- Anchors eight hose nipples on the end of a teat-cup carrier: four for milk, 13 mm in outside diameter and 47 mm long, and four for pulsation, 8 mm and 42 mm long.
- The hoses on them are 18 mm and 10 mm in outside diameter. All lie parallel to the carrier's length. The milk plant's own hoses plug into the nipples' other ends.
- It stands on a flat lid, 66 mm wide. Two M4 threads lie under the lid, 22 mm either side of its middle and 40 mm from its end.
- The hoses may overhang the lid's sides.
- A snagged hose pulls with up to 50 N.
- Washed daily; milk and manure.
- 20 a year.

Eight hoses need order more than strength. Four lanes at a pitch of 22 mm leave 4 mm between the 18 mm milk hoses. Each pulsation hose lies under a milk hose, with centres 11 and 29 mm above the lid, which again leaves 4 mm between them. The block becomes 96 mm wide and 42 mm high.

The M4 screws at 22 mm fall between two pulsation lanes, so a driver's work doesn't foul the hoses' line. They hold a 4 mm foot in front of the block. A 50 N pull at 29 mm height bends that foot with about 11 MPa at the screw holes, modest for PA12.

The block is 25 mm thick and ends flush with the lid. Its holes are 0.4 mm wider than the nipples, which leaves a gap for glue. Powder printing makes block, foot and holes in one piece, where a machined block would need nearly half of its length cut away for the foot.

The model, in build123d:

```python
"""Hose block, drawn from the lid's top, midway between the two screws; x runs toward the lid's end, which lies at 40.

WRIST_X (the screws) and HOSE_X (the block's two faces) count from the robot's own zero; only their differences matter here.
"""

import math
from build123d import *

Z = Vector(0, 0, 1)
CLEAR = {3: 3.4, 4: 4.5, 5: 5.5, 6: 6.6, 8: 9}
WRIST_X = 35
HUB_TOP = 22
HOSE_X = (50, 75)
HOSE_Y = (-33, -11, 11, 33)
HOSE_Z = (29, 11)
NIPPLES = {"Milk": (13, 11, 47), "Pulse": (8, 6, 42)}  # outside, bore, length
BASE = (Align.CENTER, Align.CENTER, Align.MIN)
CUT = Mode.SUBTRACT


def rod(start, way, d, length, mode=Mode.ADD):
    with Locations(Plane(start, z_dir=way)):
        Cylinder(d / 2, length, align=BASE, mode=mode)


def block(xs, ys, zs, mode=Mode.ADD):
    with Locations(tuple((low + high) / 2 for low, high in (xs, ys, zs))):
        Box(*(abs(high - low) for low, high in (xs, ys, zs)), mode=mode)


def polygon(*corners):
    """A face through corners (x, y) or (x, y, radius)."""
    ends = []
    for before, corner, after in zip(corners[-1:] + corners[:-1], corners, corners[1:] + corners[:1]):
        here, radius = Vector(corner[:2]), corner[2] if len(corner) > 2 else 0
        back, on = (Vector(before[:2]) - here).normalized(), (Vector(after[:2]) - here).normalized()
        half = math.radians(back.get_angle(on)) / 2
        reach = radius / math.tan(half)
        crown = here + (back + on).normalized() * (radius / math.sin(half) - radius) if radius else None
        ends.append((here + back * reach, crown, here + on * reach))
    return closed(ends)


def closed(ends):
    edges = []
    for (first, crown, last), following in zip(ends, ends[1:] + ends[:1]):
        if crown is not None:
            edges.append(Edge.make_three_point_arc(first, crown, last))
        if (following[0] - last).length > 1e-6:
            edges.append(Edge.make_line(last, following[0]))
    face = Face(Wire(edges))
    return face if face.normal_at().Z > 0 else -face


def holes(points, d):
    with Locations(*points):
        Circle(d / 2, mode=CUT)


start, end = (x - WRIST_X for x in HOSE_X)
half = HOSE_Y[-1] + 15
with BuildPart() as part:
    with BuildSketch(Plane.YZ.offset(start)):
        add(polygon((-half, 0), (half, 0), (half, 42, 10), (-half, 42, 10)))
        for z, (d, _, _) in zip(HOSE_Z, NIPPLES.values()):
            holes([(y, z) for y in HOSE_Y], d + 0.4)
    extrude(amount=end - start)
    block((-8, start), (-HUB_TOP - 8, HUB_TOP + 8), (0, 4))
    for y in (-HUB_TOP, HUB_TOP):
        rod((0, y, 0), Z, CLEAR[4], 4, CUT)

result = part.part
```
